In a handling arm's shoulder this crank turns a reducer's torque into the pull of a rod. Along its axis, from the rod's middle plane, the reducer bolts on at y 188 with 16 M16 on 215 and a 50 mm pilot bore. A roller bearing, bore 260 and 28 wide, ends at the same plane. At y -84 a pressed-in pin, 90 mm thick and 76 long, carries the other bearing. The rod's eye, 75 mm thick and 140 across, hangs 270 mm from the axis on a 65 mm pin, whose flange takes three M8 on 86. The crank swings between walls at y -131 and 150, the second with a 302 mm opening around the hub. At worst it takes 22.5 kN m from the reducer while the rod pulls 218 kN. The shop builds 150 a year, for a dusty hall.

With 218 kN in the middle and torque coming from one end, the crank needs a stiff body between its bearings and a fork that holds the rod from both sides. I make it one ductile iron casting: a tube with a hub at one end and two lugs.

The tube is 164 mm outside and 108 inside between hub and fork. There 22.5 kN m twists it to 32 MPa. Toward the pin the core narrows, so that a 90 mm bore can hold the pin's shank.

The lugs run from y 40 to 77 on each side, which leaves 2.5 mm beside the rod. Half the pull on each gives 109,000 / (65 × 37) = 45 MPa of pressure under the pin.

The hub's seat is 260.06 mm, so the bearing ring is pressed on. Its 4 mm spigot centres the crank in the reducer. The pins' bores are bored in one clamping, set true to the hub's seat, since the crank's two bearings must stay in line and the rod parallel.

The part in build123d (millimetres):

```python
"""Crank."""

import math
from collections import namedtuple
from functools import cache
from build123d import *

CRANK = 270
STOCK = 3  # machining stock on castings
PLAY = 0.06
PRESS = 0.06  # of what is held by its fit alone: twice the tolerance of a bored hole
LEAD = 0.6  # the chamfer that leads into a bore or onto a spigot
TOOLING = 8.5  # holes by which a casting is screwed to the machine's table
PITCH = {3: 0.5, 4: 0.7, 5: 0.8, 6: 1, 8: 1.25, 10: 1.5, 12: 1.75, 16: 2, 20: 2.5, 24: 3}
CLEAR = {3: 3.4, 4: 4.5, 5: 5.5, 6: 6.6, 8: 9, 10: 11, 12: 13.5, 16: 17.5, 20: 22, 24: 26}
SUNK_HEAD = 2.24  # of a countersunk screw, in diameters
Bearing = namedtuple("Bearing", "name bore d width grams")
Bolts = namedtuple("Bolts", "count pcd size")
Reducer = namedtuple("Reducer", "ratio rated d pilot body carrier length flange_at flange_t case_bolts out_bolts grams")
HUB_SEAT = 188
HUB_T = 44
HUB_BEARING = Bearing("full-complement cylindrical roller bearing NCF 1852 V, greased, with its Nilos seal rings", 260, 320, 28, 4700)  # on the hub, in the wall at y 150; 550 kN static
NEAR_LEG = HUB_SEAT - HUB_T
CRANK_DRUM_D, CRANK_CORE, CRANK_END, CRANK_FLANGE_D = 164, 84, 84, 276  # the tube that takes the reducer's torque from the hub to the fork
LUG_D = 120
LUG_BORE = 65
LUG_IN = 40
LUG_OUT = 77
REDUCER_23 = Reducer(316, 9000, 395, 300, 335, 270, 134, 25, 25, Bolts(32, 365, 12), Bolts(16, 215, 16), 92000)
ADD = Mode.ADD
CUT = Mode.SUBTRACT
X = Vector(1, 0, 0)
Y = Vector(0, 1, 0)


def facing(way, x=0, y=0, z=0):
    """The plane through a point that looks this way. Its x is X, or Y if it looks along X."""
    return Plane((x, y, z), x_dir=Y if abs(way.X) > 0.5 else X, z_dir=way)


def polar(r, angle):
    return r * math.cos(math.radians(angle)), r * math.sin(math.radians(angle))


def circle_of(bolts, start=None, without=()):
    """The places of a bolt circle; it starts half a step off the x axis."""
    step = 360 / bolts.count
    return [polar(bolts.pcd / 2, (step / 2 if start is None else start) + k * step) for k in range(bolts.count) if k not in without]


def both(points):
    """Points (x, y) and their images across the x axis, as a closed outline."""
    return [*points, *((x, -y, *rest) for x, y, *rest in reversed(points) if y)]


def outline(points, radius=0):
    """A face through the points; a third number, or else radius, rounds that corner, as far as its sides allow."""
    corners, count = [Vector(p[0], p[1]) for p in points], len(points)
    ways = [(corners[(k + 1) % count] - c).normalized() for k, c in enumerate(corners)]
    halves = [math.acos(max(-1, min(1, ways[k - 1].dot(ways[k])))) / 2 for k in range(count)]
    wanted = [(p[2] if len(p) > 2 else radius) * math.tan(h) for p, h in zip(points, halves)]
    share = [min(1, 0.98 * (corners[(k + 1) % count] - c).length / (wanted[k] + wanted[(k + 1) % count] + 1e-9)) for k, c in enumerate(corners)]
    backs = [w * min(share[k - 1], share[k]) for k, w in enumerate(wanted)]
    edges = []
    for k, c in enumerate(corners):
        start, end, after = c - ways[k - 1] * backs[k], c + ways[k] * backs[k], (k + 1) % count
        if backs[k] > 1e-6:
            edges.append(Edge.make_tangent_arc(start, ways[k - 1], end))
        edges.append(Edge.make_line(end, corners[after] - ways[k] * backs[after]))
    face = Face(Wire(edges))
    return face if face.normal_at().Z > 0 else -face


def slab(plane, shape, z0, z1, mode=ADD, radius=0):
    """An outline or a sketch on a plane, extruded from z0 to z1."""
    face = outline(shape, radius) if isinstance(shape, list) else shape
    extrude(plane.offset(z0) * face, z1 - z0, dir=plane.z_dir, mode=mode)


def side(shape, y0, y1, mode=ADD, radius=0):
    """A side view (x, z), extruded from y0 to y1."""
    slab(Plane.XZ, shape, -y1, -y0, mode, radius)


def disc(plane, d, z0, z1, mode=ADD, at=((0, 0),)):
    with Locations(*(plane.location * Pos(x, y, (z0 + z1) / 2) for x, y in at)):
        Cylinder(d / 2, abs(z1 - z0), mode=mode)


def turned(profile, plane=Plane.XY, mode=ADD):
    """Points (diameter, z), revolved about the plane's normal; a third number rounds that corner."""
    half = outline([(p[0] / 2, *p[1:]) for p in profile])
    revolve(plane * (Plane.XZ * half), Axis(plane.origin, plane.z_dir), mode=mode)


Seat = namedtuple("Seat", "plane d depth inner over boss", defaults=(0, 0, STOCK + 1, 0))  # a face, recess or bore; its floor ends at `inner`, or at a `boss`
Holes = namedtuple("Holes", "plane at d depth kind", defaults=("plain",))  # plain, through, flat, countersunk (d is the screw's), reamed (short of the point), pinned (to the point), tapped, gland (pitch 1.5), tooling
Lead = namedtuple("Lead", "plane d spigot", defaults=(False,))  # the chamfer at the mouth of a bore, or on the end of a spigot


def fit_bore(plane, d, *more):
    """A bore that something is fitted into."""
    return [Seat(plane, d, *more), Lead(plane, d)]


def tapped(plane, at, size, depth, through=False):
    return Holes(plane, at, size, depth + 2 * PITCH[size] * through, "tapped")


def tooling(plane, at, depth):
    return Holes(plane, at, TOOLING, depth, "tooling")


def mark(plane):
    """A drilled dot. Two of them meet across a joint where its encoder is set to zero."""
    return Holes(plane, [(0, 0)], 5, 1.5)


def pilot_depth(holes):
    return holes.depth + 3 * PITCH[holes.d]


def cutters(feature):
    """What a feature takes away."""
    if isinstance(feature, Seat):
        top, high = feature.plane.offset(-feature.depth), feature.depth + feature.over
        cut = Solid.make_cylinder(feature.d / 2, high, top)
        return [cut.cut(Solid.make_cylinder(feature.boss / 2, high, top)) if feature.boss else cut]
    if isinstance(feature, Lead):
        r, out = feature.d / 2, -1 if feature.spigot else 1
        edge = outline([(r + out * (LEAD + 0.2), 0.2), (r - out * 0.2, 0.2), (r - out * 0.2, -LEAD - 0.2)])
        return [Solid.revolve(Plane.XZ * edge, 360, Axis.Z).moved(feature.plane.location)]
    r, depth = feature.d / 2, feature.depth
    profile = [(0, 1), (r, 1), (r, -depth), (0, -depth)]
    if feature.kind == "tapped":
        core, end = r - PITCH[feature.d] / 2, pilot_depth(feature)
        profile[3:] = [(core, -depth), (core, -end), (0, -end - 0.6 * core)]
    elif feature.kind == "reamed":
        profile[3:] = [(r - 0.15, -depth), (r - 0.15, -depth - 0.6), (0, -depth - 0.6 - 0.6 * r)]
    elif feature.kind == "pinned":
        profile[3:] = [(r - 0.15, -depth), (0, -depth - 0.6 * (r - 0.15))]
    elif feature.kind == "plain":
        profile[3] = (0, -depth - 0.6 * r)
    elif feature.kind == "countersunk":
        head, r = SUNK_HEAD * r, CLEAR[feature.d] / 2
        profile[1:3] = [(head + 1, 1), (r, r - head), (r, -depth)]
    hole = Solid.revolve(Plane.XZ * outline(profile), 360, Axis.Z)
    return [hole.moved(feature.plane.location * Pos(x, y)) for x, y in feature.at]


def machine(features):
    """Cuts the seats and their chamfers one by one, then the counterbores, then the holes."""
    for feature in features:
        if not isinstance(feature, Holes):
            add(cutters(feature), mode=CUT, clean=False)
    for sunk in (True, False):
        if holes := [cutter for f in features if isinstance(f, Holes) and sunk == (f.kind in ("flat", "plain")) for cutter in cutters(f)]:
            add(holes, mode=CUT, clean=False)


PIN_SHANK_D = 90
CRANK_PILOT, CRANK_PILOT_L = 50, 4  # into the reducer's carrier


def hub_screws(plane):
    """Those of a hub that a shoulder reducer turns."""
    return tapped(plane, circle_of(REDUCER_23.out_bolts), 16, HUB_T, through=True)


PIN_FLANGE_D, PIN_SCREWS = 104, circle_of(Bolts(3, 86, 8), start=0)


def pin_features(x, z):
    """The fork that holds a rod pin."""
    near = facing(-Y, x, -LUG_OUT, z)
    return [Seat(near, PIN_FLANGE_D + 4, 0, 50), *(f for lug in (near, facing(Y, x, LUG_OUT, z)) for f in fit_bore(lug, LUG_BORE, LUG_OUT - LUG_IN + 1)), tapped(near, PIN_SCREWS, 8, 16)]


@cache
def crank_casting():
    root, seat, tip = CRANK_DRUM_D + 16, HUB_BEARING.bore + 2 * STOCK, LUG_D / 2 - 2
    with BuildPart() as crank:
        turned([(0, -CRANK_END - STOCK), (root - 24, -CRANK_END - STOCK), (root - 20, -LUG_OUT), (root, -LUG_OUT), (root, 1 - LUG_IN), (CRANK_DRUM_D, 1 - LUG_IN, 7), (CRANK_DRUM_D, LUG_IN - 1, 7), (root, LUG_IN - 1),
                (root, LUG_OUT + 1), (CRANK_DRUM_D, LUG_OUT + 1, 7), (CRANK_DRUM_D, NEAR_LEG, 15), (CRANK_FLANGE_D, NEAR_LEG, 4), (CRANK_FLANGE_D, HUB_SEAT - HUB_BEARING.width + STOCK),
                (seat, HUB_SEAT - HUB_BEARING.width + STOCK), (seat, HUB_SEAT + CRANK_PILOT_L), (0, HUB_SEAT + CRANK_PILOT_L)], facing(Y))
        for y0, y1 in ((-LUG_OUT - STOCK, -LUG_IN), (LUG_IN, LUG_OUT)):
            side(both([(0, root / 2 - 1), (CRANK, tip)]), y0, y1)
            disc(Plane.XZ, LUG_D, -y1, -y0, at=[(CRANK, 0)])
        turned([(0, -CRANK_END - 10), (CRANK_CORE, -CRANK_END - 10), (CRANK_CORE, 0), (CRANK_CORE + 24, 16, 10), (CRANK_CORE + 24, HUB_SEAT - 30, 30), (0, HUB_SEAT - 30)], facing(Y), CUT)
    return crank.part


def crank_features():
    face, end, seat = facing(Y, y=HUB_SEAT), facing(-Y, y=-CRANK_END), HUB_BEARING.bore + PRESS
    hub = [Seat(face, HUB_BEARING.bore + 12, over=CRANK_PILOT_L + 1, boss=CRANK_PILOT - PLAY), Lead(face.offset(CRANK_PILOT_L), CRANK_PILOT - PLAY, spigot=True),
           Seat(face.offset(-HUB_BEARING.width), seat + 42, inner=seat, over=HUB_BEARING.width + CRANK_PILOT_L + 1, boss=seat), Lead(face, seat, spigot=True), hub_screws(face)]
    pin = [Seat(end, CRANK_DRUM_D, 0, CRANK_CORE - 6), *fit_bore(end, PIN_SHANK_D, CRANK_END + 4)]
    clamps = [polar(REDUCER_23.out_bolts.pcd / 2, a) for a in (67.5, 157.5, 202.5, 292.5)]
    return hub + pin + [Holes(face.offset(CRANK_PILOT_L), clamps, 14, 11), tooling(face, clamps, HUB_T + 1)] + pin_features(CRANK, 0) + [mark(facing(-X, -CRANK_FLANGE_D / 2, NEAR_LEG + 8))]


blank = crank_casting()
features = crank_features()

with BuildPart() as piece:
    add(blank, clean=False)
    machine(features)

result = piece.part
```
